The cast cap on a painting robot's turret must close airtight, with purge air at up to 0.04 MPa inside and solvent and overspray outside. In millimetres from the swivel axis, both castings follow the outer tangents round four circles: radius 118 at (-15, 0), 19.5 at (27, -89.5), 10 at (94, -36) and 14 at (90, 30). Nine M5 screws hold the cap, six of them 112 from (-15, 0) at 60, 100, 140, 180, 220 and 256°, the others at (28, -102), (95, -37) and (95, 26); the turret's rim is at least 6 wide with small bosses at the screws, the cap's is 16 wide, up to 2 mm of seal may show outside, and 400 sets are built a year.

The seal follows the castings' outline as a band of fluororubber, cut from 1 mm sheet and squeezed to 0.8 mm by the screws. A cut gasket follows this irregular shape without a mould or a milled groove.

The band runs from 0.5 to 9.5 mm inside the outline. It covers the 6 mm rim and reaches about 3 mm past it, so it still seals where the foundry's core has shifted and the rim is wider.

On the round side the screws sit 6 mm from the edge. Their 5.5 mm holes would leave only 0.75 mm of the band on the inside. Each hole therefore gets an ear of 6.8 mm radius, which keeps 4 mm of rubber all round. Those six ears show 0.8 mm beyond the edge, within what is allowed.

CAD program (CadQuery, mm):

```python
"""Turret cap gasket."""

import math
import cadquery as cq

GASKET = 1
CLEAR = {2.5: 2.9, 3: 3.4, 4: 4.5, 5: 5.5, 6: 6.6, 8: 9, 10: 11, 16: 18}
EAR = 7.5

O = (0, 0)


def polar(radius, angle, about=O):
    return about[0] + radius * math.cos(math.radians(angle)), about[1] + radius * math.sin(math.radians(angle))


def corners(shape, inset=0, least=1):
    """An outline is a list of circles (u, v, radius), anticlockwise, joined by their tangents; a negative radius is a hollow.
    This gives each arc as (start, middle, end), set in by inset."""
    angles = [math.degrees(math.atan2(b[1] - a[1], b[0] - a[0]) - math.acos((a[2] - b[2]) / math.dist(a[:2], b[:2]))) for a, b in zip(shape, shape[1:] + shape[:1])]
    arcs = []
    for (u, v, r), before, after in zip(shape, angles[-1:] + angles, angles):
        sweep = (after - before) % 360 - 360 * (r < 0)
        radius = max(r - inset, least) if r > 0 else r - inset
        centre = (u, v) if radius == r - inset else polar((r - inset - radius) / math.cos(math.radians(sweep / 2)), before + sweep / 2, (u, v))
        arcs.append([polar(radius, before + sweep * share, centre) for share in (0, 0.5, 1)])
    return arcs


def outline(shape, inset=0, least=1):
    arcs = corners(shape, inset, least)
    path = cq.Workplane("XY").moveTo(*arcs[-1][2])
    for start, middle, end in arcs:
        path = path.lineTo(*start).threePointArc(middle, end)
    return path.close()


NECK = [(-15, 0, 118), (27, -89.5, 19.5), (94, -36, 10), (90, 30, 14)]
CAP_SCREWS = [polar(112, a, NECK[0]) for a in (60, 100, 140, 180, 220, 256)] + [(28, -102), (95, -37), (95, 26)]
m = 5
width = 9.5
inset = 0.5
ear = EAR - 0.7

ears = cq.Workplane("XY").pushPoints(CAP_SCREWS).circle(ear).extrude(GASKET)
holes = cq.Workplane("XY").pushPoints(CAP_SCREWS).circle(CLEAR[m] / 2).extrude(GASKET)

result = (
    outline(NECK, inset).extrude(GASKET)
    .cut(outline(NECK, width).extrude(GASKET))
    .union(ears)
    .cut(holes)
)
```
